A mains cable enters a heater's terminal box from below. This body carries it through the wall and houses the rubber seal that a screwed cap presses on the cable.

Distances run outwards along the axis from the face that clamps on the box.

- Box side: sealing washer 0 to -1.5, with a steel ring 27.5 to 34 mm in diameter; wall to -3.5 with a 25.3 mm hole; serrated washer and M25 x 1.5 lock nut to -8.5
- Cable: 10 to 14 mm
- Seal and rings: 25 mm diameter at most, seated at 47
- Cap: M32 x 1.5, mouth at 44 and inner floor at 63 when tightened; it may need 3 mm more travel
- Pull on the cable: 280 N outwards
- Room: mounting plate 26 mm from the axis; heater's lower edge at 71.5
- IP66, salt air, gas-hazard area
- Earth path to the box: 0.1 ohm at most
- 1,000 a year

The body must clamp metal to metal on the box, guide the cable and give the seal a straight pocket. Brass C360 cuts freely and conducts well. I turn it from 35 mm hexagon bar, which brings the spanner flats with it.

The 11 mm entry thread passes the whole stack and leaves 2.5 mm beyond the lock nut. Next to the shoulder it runs out on a full 25 mm shank, which centres the sealing washer. The hexagon covers that washer's 34 mm steel ring, so clamp load and earth current go through metal.

The bore is 14.5 mm, for the thickest cable, and its inner mouth is eased to spare the jacket. The seal's pocket is 25 mm wide and 13 mm deep. A second hexagon holds the body while the cap is turned. It ends at 41 mm and the body at 60 mm, so the cap has its 3 mm of extra travel at both places.

The wall round the pocket has about 220 mm² under the thread: 280 N gives 1.3 MPa.

The part in OpenSCAD (millimetres):

```openscad
// Supply gland.

$fn = 96;

M25 = 25;
ENTRY_L = 11;
RELIEF_W = 2.5;
RELIEF_D = 1.1;
EASE = 1;
GLAND_AF = 35;
GLAND_WAIST = [8, 26];
GLAND_WAIST_D = 33;
GLAND_HEX_TO = 41;
GLAND_L = 60;
GLAND_BORE = 14.5;
CAP_THREAD = 32;
SEAL_D = 25;
SEAL_FROM = 47;

// A profile of [diameter, z] revolved, turned from hexagon bar.
module turned(profile, af) {
    intersection() {
        rotate_extrude()
            polygon([for (p = profile) [p[0] / 2, p[1]]]);
        cylinder(d = af / cos(30), h = 200, center = true, $fn = 6);
    }
}

// Profile over the corners of a hexagon, chamfered at both ends.
function hexagon(af, start, end) =
    let (corners = 1.2 * af, land = af - 0.5, rise = (corners - land) / 4)
    [[land, start], [corners, start + rise], [corners, end - rise], [land, end]];

// Profile of an outside thread, from the relief at its shoulder up to its chamfered tip.
function thread(d, shoulder, tip) = [
    [d - 2 * RELIEF_D, shoulder],
    [d - 2 * RELIEF_D, shoulder + RELIEF_W],
    [d, shoulder + RELIEF_W],
    [d, tip - EASE],
    [d - 2 * EASE, tip]
];

// Profile of an entry's thread, which runs out on a full shank that centres the seal.
function entry(d) = [[d - 2 * EASE, -ENTRY_L], [d, -ENTRY_L + EASE], [d, 0]];

// Profile of a bore's mouth, eased for the cable, from the bore to the end face.
function mouth(d, z) = [[d, z + EASE], [d + 2 * EASE, z]];

outside = concat(
    entry(M25),
    hexagon(GLAND_AF, 0, GLAND_WAIST[0]),
    [for (z = GLAND_WAIST) [GLAND_WAIST_D, z]],
    hexagon(GLAND_AF, GLAND_WAIST[1], GLAND_HEX_TO),
    thread(CAP_THREAD, GLAND_HEX_TO, GLAND_L)
);
inside = concat(
    [[SEAL_D, GLAND_L], [SEAL_D, SEAL_FROM], [GLAND_BORE, SEAL_FROM]],
    mouth(GLAND_BORE, -ENTRY_L)
);

turned(concat(outside, inside), GLAND_AF);
```
